A hand lever sets a mower's cutting height from outside the frame, and this part carries it on the end of the lifting shaft. Datum is the outer face of the frame plate, 4 mm thick, which has a 17 mm hole on the shaft's axis. The shaft, a 20 mm steel tube with a 15 mm bore, ends 5.3 mm inboard of the datum and has a 6.1 mm cross hole 48 mm inboard. The lever is a channel, 20.4 mm wide inside, that tilts sideways on an M6 screw 28 mm outboard, parallel to that cross hole. A steel arm for the lever's spring is welded on 11 to 15 mm outboard, with a seat cut for 20 mm. Up to 50 N·m pass from shaft to lever. 4,000 a year, outdoors.

The plate's 17 mm hole is smaller than the shaft, so the connection has to go through it and into the bore. That makes a stepped pin, turned from 20 mm bright bar and 95 mm long. Its inner part is 14.9 mm across and slides through the plate and 55 mm into the tube. The outer part keeps the bar's 20 mm, which fills the lever's channel with 0.2 mm a side and suits the spring arm's seat. The step stands 1 mm clear of the plate and meets it only if the shaft slides inward.

Two parallel cross holes of 6.1 mm take M6 screws, one for the shaft and one as the lever's pivot. The inner hole is the weak spot: 50 N·m over about 420 mm³ are 119 MPa, within mild steel, which also welds to the spring arm. Its screw sees 50 / 0.015 = 3.3 kN of shear at each side of the pin. The inner end is chamfered to find the bore.

CAD program (build123d, mm):

```python
"""Lever stub. z runs along the shaft from the mower's middle; the frame plate's outer face is at z = -198, and outboard is toward -z."""

from math import radians, sin, tan
from build123d import *

LEVER_X = -226
STUB_PIN_X = -150
STUB_END = -233
Y = Vector(0, 1, 0)
CUTAWAY = Mode.SUBTRACT


def rod(a, b, d, d_end=None):
    a, b = Vector(a), Vector(b)
    plane = Plane(origin=a, z_dir=b - a)
    return Solid.make_cone(d / 2, d_end / 2, (b - a).length, plane) if d_end else Solid.make_cylinder(d / 2, (b - a).length, plane)


def profile(points, plane=Plane.XY):
    """The face inside a list of corners (u, v) or (u, v, radius)."""
    corners, runs = [Vector(*p[:2]) for p in points], []
    for k, p in enumerate(points):
        here, r = corners[k], p[2] if len(p) > 2 else 0
        back, on = (corners[k - 1] - here).normalized(), (corners[(k + 1) % len(points)] - here).normalized()
        half = radians(back.get_angle(on)) / 2
        runs.append([here + back * r / tan(half), here + (back + on).normalized() * (r / sin(half) - r), here + on * r / tan(half)] if r else [here])
    edges = []
    for run, following in zip(runs, runs[1:] + runs[:1]):
        edges += [Edge.make_three_point_arc(*run)] if len(run) > 1 else []
        edges += [Edge.make_line(run[-1], following[0])] if (run[-1] - following[0]).length > 1e-6 else []
    return plane * Face(Wire(edges))


def turned(points):
    """An outline in (radius, z), revolved about z."""
    return Solid.revolve(profile(points, Plane.XZ), 360, Axis.Z)


def bore(point, way, d, reach=45):
    """A hole or tube notch: its mouth, direction, diameter and depth."""
    way = Vector(way).normalized()
    return Vector(point) - way * reach, way, d, 2 * reach


def drill(holes):
    """Takes holes (mouth, direction, diameter, depth) out of the piece that is being built."""
    add([rod(at, Vector(at) + Vector(way) * depth, d) for at, way, d, depth in holes], mode=CUTAWAY)


STUB_PROFILE = [(0, STUB_END), (9, STUB_END), (10, STUB_END + 1), (10, -199), (7.45, -199), (7.45, STUB_PIN_X + 11), (6.5, STUB_PIN_X + 12), (0, STUB_PIN_X + 12)]
STUB_HOLES = [bore((0, 0, STUB_PIN_X), Y, 6.1, 8), bore((0, 0, LEVER_X), Y, 6.1, 11)]

with BuildPart() as p:
    add(turned(STUB_PROFILE))
    drill(STUB_HOLES)

result = p.part
```
